- Moves the interlock slide of a changeover switch up and down, driven by a pinion on the hand and motor spindle.
- Pinion: 36 teeth, module 1.5, 20 degrees, 14 mm wide. Its axis is the datum.
- The slide is a steel plate 96 high. A groove down its middle, 31 wide and 3 deep with inside corners of 0.5 radius, has its floor 33 from the datum, with 3 mm of steel behind it.
- Travel is a quarter turn of the pinion each way from the middle, 42.4 mm.
- Two fixed steel flanges lie 93 above and below the datum. The rack must stop against them at both ends of travel, before the slide does, so that the drive's force doesn't reach the switch's rotors.
- Worst load: 75 N m at the spindle, 75 / 0.027 = 2,780 N along the rack.
- Greased, inside a closed cabinet.
- 300 a year.

Teeth, end stop and fixing all meet in this one bar. I mill it from 42CrMo4 flat bar, cut the teeth and nitride it against wear.

**Length.** Between the flanges there are 186 mm, and the travel takes 84.8. A rack of 101 stops with about 0.1 to spare at each end. It stands 2.5 beyond the slide at both ends, so it lands first.

**Teeth.** They stand on a rib 15 wide, just over the pinion's 14. If one tooth took the whole load at its tip, its root would see 2,780 × 3.4 × 6 / (14 × 3.6²) = 310 MPa, which this steel bears.

**Fixing.** Flanges 4 thick on both sides of the rib make the rack 30 wide, so it clears the rounded corners of the groove. Four M4 screws from behind the slide hold it. Two 4 mm dowels take the thrust instead of the screws, at 2,780 / (2 × 12.6) = 110 MPa.

CAD program (CadQuery, mm):

```python
"""Slide rack. A toothed rib between two flanges for screws and dowels."""

from math import pi, radians, tan
import cadquery as cq

BOTH = (-1, 1)
PRESS = 0.02  # by which a hole is reamed over its dowel pin, which is pressed into the slide
MODULE = 1.5
BACKLASH = 0.1
PINION_TEETH = 36
RACK_X = MODULE * PINION_TEETH / 2
RACK_PITCH, RACK_TEETH, RACK_WIDTH, RACK_FACE, RACK_FLANGE, RACK_BACK, RACK_DOWEL = pi * MODULE, 20, 30, 15, 29, 33, (4, 8)
RACK_LENGTH = 101  # its ends stop on the two fixed flanges, which keeps the drive's force off the rotors
RACK_SCREWS, RACK_DOWELS = [(x * 11, y * 7.5 * RACK_PITCH) for x in BOTH for y in BOTH], [(s * 11, s * 2.5 * RACK_PITCH) for s in BOTH]

gap, flank = RACK_PITCH / 4 + BACKLASH / 2, tan(radians(20))

space = (
    cq.Workplane("YZ")
    .polyline([(s * (gap - depth * flank), depth) for s, depth in ((-1, -MODULE), (1, -MODULE), (1, 1.25 * MODULE), (-1, 1.25 * MODULE))])
    .close()
    .extrude(RACK_WIDTH / 2, both=True)
    .val()
)
spaces = (
    cq.Workplane("XY", origin=(0, 0, RACK_X))
    .rarray(1, RACK_PITCH, 1, RACK_TEETH + 1)
    .eachpoint(lambda loc: space.moved(loc))
)

rib = (
    cq.Workplane("XY", origin=(0, 0, RACK_X - MODULE))
    .rect(RACK_FACE, RACK_LENGTH)
    .extrude(RACK_FLANGE - RACK_X + MODULE)
)
rack = (
    cq.Workplane("XY", origin=(0, 0, RACK_FLANGE))
    .rect(RACK_WIDTH, RACK_LENGTH)
    .extrude(RACK_BACK - RACK_FLANGE)
    .union(rib)
    .cut(spaces)
    .cut(cq.Workplane("XY").pushPoints(RACK_SCREWS).circle(4 / 2).extrude(RACK_BACK))
    .cut(cq.Workplane("XY").pushPoints(RACK_DOWELS).circle((RACK_DOWEL[0] + PRESS) / 2).extrude(RACK_BACK))
)

result = rack
```
